A child may push a toy robot's arm while its drive holds the crank. This disc turns with the arm and must let go of the crank before anything breaks. Datum: shoulder axis and the root plane of the crank's teeth. Sizes in mm.

- Crank, acetal: 48 radial teeth, radius 5.2 to 7.1, 0.35 high, with flanks near 45°. Its drive pin passes the disc, inner side 7.55 from the axis.
- Arm spindle, acetal: 5.2 dia with two flats 4.0 apart. The disc slides on it but must not turn.
- Spring: 7.6 outside, 0.7 wire, about 6.9 N when 7.7 long. It pushes toward the crank, and its far end rests 9.7 from the datum.
- Slip near 65 mN m either way, and re-engage at every tooth.
- 200,000 a year.

The disc has to slide under load and wear slowly against the crank, so I mould it in acetal. Everything draws along the axis.

It is 14.6 mm across, which leaves 0.25 mm to the passing pin, and 1.6 mm thick, which leaves the spring 7.8 mm. Four teeth at 90° are enough: at slip they share 65 / 6.15 = 10.6 N, or 2.6 N each. Four seat more surely than 48 would, because small pitch errors can't hold the disc off. They are 0.2 mm high. Once the crank's teeth are as low, the tips stay 0.02 mm off the crank's roots when the flanks meet; the model draws the disc 0.05 mm further back. So the sloping flanks carry the load and, with the friction on the spindle's flats, set the slip torque.

The hole follows the spindle's round and flats, 5.35 mm and 4.16 mm, loose enough, once greased, to slide back 0.2 mm at each tooth. On the back a rim 1 mm high, with an 8 mm bore, keeps the spring centred.

With teeth 0.35 mm high, like the crank's in the brief, the disc would jam when dry and not slip. At 65 mN m the flats bear 1.55 mm either side of the axis, with 65 / 3.1 = 21 N each. Dry acetal on acetal has a friction of 0.2 or more, so they hold the disc with 0.2 × 42 = 8.4 N, while such teeth, with flanks at 46°, would push it back with only 10.6 / tan(46° + 11°) = 6.9 N. More torque raises both alike. So the teeth and flats are greased at assembly, with a grease that suits acetal, but grease alone won't do. At a friction of 0.1 the 0.35 mm teeth would push with 10.6 / tan(46° + 6°) = 8.3 N and the flats hold 4.2 N, which leaves 4.1 N for the spring; with such a spring the disc would slip at about 37 mN m if the friction were 0.05, and at over 200 if it were 0.15.

So the disc's teeth are only 0.2 mm high, on the same base, which lays their flanks at 30°. I ask the crank's designer to bring its teeth down from 0.35 to 0.2 mm as well, also on the same base, so that the flanks lie flat on each other. At a friction of 0.1 they then push with 10.6 / tan(30° + 6°) = 14.6 N, less 4.2 N at the flats, so I ask the spring's designer to go from 6.9 N to 10.4 N, at 7.8 mm; 0.8 wire can give that. Slip then lies at 48 mN m for a friction of 0.05 and 100 for 0.15. The first greased mouldings must show the true slip torque, and the spring is trimmed to it. The grease has to last: from a friction of about 0.25 even these teeth jam.

The model, in FreeCAD:

```python
"""Clutch disc. Slides on the spindle's flats; the spring presses its four teeth into the crank's. Teeth and hole are greased.

Z is the shoulder axis and points toward the crank; the root plane of the crank's teeth lies at z = -9.7."""

import math
import FreeCAD as App
import Part
from FreeCAD import Vector

CRANK_BACK = -9.7
CRANK_DISC = 14.6
CLUTCH_TEETH, CLUTCH_DEPTH, CLUTCH_INSIDE, CLUTCH_THICK = 48, 0.2, 5.2, 1.6  # the crank's teeth, now 0.35, are to get the same depth
SPINDLE_SHAFT = 5.2
SPINDLE_FLATS = 4
CLUTCH_SPRING = 7.6
Z = Vector(0, 0, 1)


def ratchet_tooth(angle, level, way):
    """One radial tooth of the clutch, standing on level."""
    wires = []
    for radius in (CLUTCH_INSIDE, CRANK_DISC / 2 - 0.2):
        half = 0.96 * radius * math.tan(math.radians(180 / CLUTCH_TEETH))
        points = [
            Vector(radius, -half, level),
            Vector(radius, half, level),
            Vector(radius, 0.12 * half, level + way * CLUTCH_DEPTH),
            Vector(radius, -0.12 * half, level + way * CLUTCH_DEPTH),
        ]
        wires.append(Part.makePolygon(points + points[:1]))
    return Part.makeLoft(wires, True, True).rotated(Vector(0, 0, 0), Z, angle)


def spindle_hole(radius, half, start, end):
    """A round hole with two flats, at half to either side of the x axis."""
    x = math.sqrt(radius**2 - half**2)
    a, b = Vector(x, -half, start), Vector(x, half, start)
    c, d = Vector(-x, half, start), Vector(-x, -half, start)
    wire = Part.Wire([
        Part.Arc(a, Vector(radius, 0, start), b).toShape(),
        Part.LineSegment(b, c).toShape(),
        Part.Arc(c, Vector(-radius, 0, start), d).toShape(),
        Part.LineSegment(d, a).toShape(),
    ])
    return Part.Face(wire).extrude(Z * (end - start))


CLUTCH_FACE = CRANK_BACK - CLUTCH_DEPTH - 0.07
back = CLUTCH_FACE - CLUTCH_THICK

disc = Part.makeCylinder(CRANK_DISC / 2, CLUTCH_THICK, Vector(0, 0, back))
teeth = [ratchet_tooth(90 * k, CLUTCH_FACE, 1) for k in range(4)]
collar = Part.makeCone((CLUTCH_SPRING + 2.3) / 2, (CLUTCH_SPRING + 2.4) / 2, 1, Vector(0, 0, back - 1))
collar = collar.cut(Part.makeCylinder((CLUTCH_SPRING + 0.4) / 2, 20, Vector(0, 0, -20)))

disc = disc.multiFuse(teeth + [collar])
disc = disc.cut(spindle_hole((SPINDLE_SHAFT + 0.15) / 2, SPINDLE_FLATS / 2 + 0.08, -20, 0))

result = disc
Part.show(result)
```
